Around a solenoid winding of 2,620 turns on 220 V, 50 Hz, a frame has to carry the flux from one end of the 22 mm solenoid tube to the other. The tube passes through both ends of the frame, one of which seats on the tube's 25 mm flange and earths it; a coil former 36.8 mm long and 35 mm wide fills the inside, and a 6.3 mm wide earth blade is welded to the top edge at the flange end, 20 mm above the tube's axis and centred on it. Resin at least 1.2 mm thick will cover the frame, and the covered coil must stay within 45 mm of width, 23 mm below the axis and 43.5 mm from the flange; the coil may be live all day, and 100,000 frames are needed a year.

The peak flux follows from the winding: 220 / (4.44 × 50 × 2,620) = 0.38 mWb. Two legs of 2.7 × 40 mm share it on 216 mm², which gives 1.75 T. Grain-oriented steel carries that well along its grain, so the frame is wound from 0.3 mm strip, nine laps thick, and the grain follows the flux round the loop. The thin laps, bonded with resin, also limit eddy currents.

Both ends are bored to 22.1 mm after winding, which leaves 0.05 mm of air round the tube. Each end would still be a closed turn round the flux. A 1.5 mm slit from the bore to the top edge opens it. The slit lies 5 mm to one side, so it misses the earth blade by 1.1 mm and the weld has whole laps under it.

The seat is ground flat for good contact with the flange. Outside, the frame is 42.2 × 40.4 × 40 mm, which leaves room for the resin.

The part in build123d (millimetres):

```python
"""Yoke. x runs along the tube's axis from the back of its flange, so the seat is at x = 2.5; z points up."""

from build123d import *

POLE_FLANGE_T = 2.5
TUBE_D = 22
COIL_L = 46
COIL_BORE = TUBE_D + 0.1
YOKE_AT, YOKE_L, YOKE_W, YOKE_H, YOKE_BUILD, YOKE_R = POLE_FLANGE_T, 42.2, 40.4, 40, 2.7, 1
YOKE_SLIT, YOKE_SLIT_Y, WINDOW_W = 1.5, -5, YOKE_W - 2 * YOKE_BUILD  # the slit lies beside the earth blade
BOBBIN_L = YOKE_L - 2 * YOKE_BUILD
UP = (Align.CENTER, Align.CENTER, Align.MIN)


def yoke_frame():
    """The yoke as wound and slit, before it is bored."""
    with BuildPart() as frame:
        with BuildSketch(), Locations((YOKE_AT + YOKE_L / 2, 0)):
            RectangleRounded(YOKE_L, YOKE_W, YOKE_R + YOKE_BUILD)
            RectangleRounded(BOBBIN_L, WINDOW_W, YOKE_R, mode=Mode.SUBTRACT)
        extrude(amount=YOKE_H / 2, both=True)
        with Locations((COIL_L / 2, YOKE_SLIT_Y, COIL_BORE / 3)):  # breaks the eddy currents round the tube
            Box(COIL_L, YOKE_SLIT, YOKE_H, align=UP, mode=Mode.SUBTRACT)
    return frame.part


with BuildPart() as yoke:
    add(yoke_frame())
    with BuildSketch(Plane.YZ):
        Circle(COIL_BORE / 2)
    extrude(amount=COIL_L, mode=Mode.SUBTRACT)

result = yoke.part
```
